This part centres a drone motor's rotor in two 6 x 15 x 5 mm ball bearings and holds it there; drive torque passes from the rotor's bell straight to the propeller. With heights taken from the lower bearing's underside, the bearings' inner rings fill 0 to 5 and 11 to 16 with a spacer between, the bell touches the lower ring and has a 5.96 mm bore from -9.5 to 0, and a propeller plate 2 mm thick with a 6.2 mm centring hole lies under the bell. Peak thrust is 45 N upward, the rotor hangs from the part at rest, speed reaches 4,700 rpm in rain, and 80,000 are needed a year.

One diameter can serve all three fits. Ground to 5.99 mm, the shaft slides into the 6 mm bearings and is 0.03 mm larger than the bell's bore, so it presses in firmly. I turn it from 420 stainless steel, which can be hardened against wear and withstands rain, then grind it.

It is 27.2 mm long. The lower end stands 2 mm out of the bell and centres the propeller plate. The upper end stops 0.3 mm below the top bearing's face. A washer and M3 screw therefore clamp the inner rings and spacer against the bell, and do not bottom on the shaft.

The M3 thread is 7 mm deep, with the drilled hole two pitches deeper for the tap. Thrust goes from bell to bearing, so the screw only clamps the rings and carries the rotor's weight. Both ends have 0.3 mm chamfers for assembly.

The part in build123d (millimetres):

```python
"""Motor shaft, upright, with its lower end at z = 0, which is 11.5 mm below the lower bearing's underside.
BEARING_Z and SHAFT_END are heights from a level 50 mm above that underside."""

from math import radians, tan
from build123d import *

Z = Vector(0, 0, 1)
PITCH = {2.5: 0.45, 3: 0.5, 4: 0.7}  # ISO metric coarse
BEARING_ID = 6
BEARING_W = 5
BEARING_Z = (-39, -50)
SHAFT_END = -61.5
SHAFT_D = BEARING_ID - 0.01


def disc(d, *centres):
    with BuildSketch() as sketch:
        with Locations(*(centres or [(0, 0)])):
            Circle(d / 2)
    return sketch.sketch


def bosses(points, way, d, length, draft=0, mode=Mode.ADD):
    with Locations(*[Plane(p, z_dir=way) for p in points]):
        foot = (Align.CENTER, Align.CENTER, Align.MIN)
        if draft:
            Cone(d / 2, max(d / 2 - length * tan(radians(draft)), 0), length, align=foot, mode=mode)
        else:
            Cylinder(d / 2, length, align=foot, mode=mode)


def holes(points, way, d, depth, draft=0):
    bosses(points, way, d, depth, draft, Mode.SUBTRACT)


def tapped(points, way, d, depth):
    """Blind threads, with the tap drill two pitches deeper."""
    holes(points, way, d, depth)
    drilled(points, way, d - PITCH[d], depth + 2 * PITCH[d])


def drilled(points, way, d, depth):
    holes(points, way, d, depth)
    holes([Vector(p) + way * depth for p in points], way, d, 0.301 * d, 59)


BEARING_TOP = BEARING_Z[0] + BEARING_W
SHAFT_L, SHAFT_TAP = BEARING_TOP - 0.3 - SHAFT_END, 7  # ends short, so that its screw clamps the inner rings

with BuildPart() as shaft:
    extrude(disc(SHAFT_D), SHAFT_L)
    chamfer(shaft.edges().filter_by(GeomType.CIRCLE), 0.3)
    tapped([Z * SHAFT_L], -Z, 3, SHAFT_TAP)

result = shaft.part
```
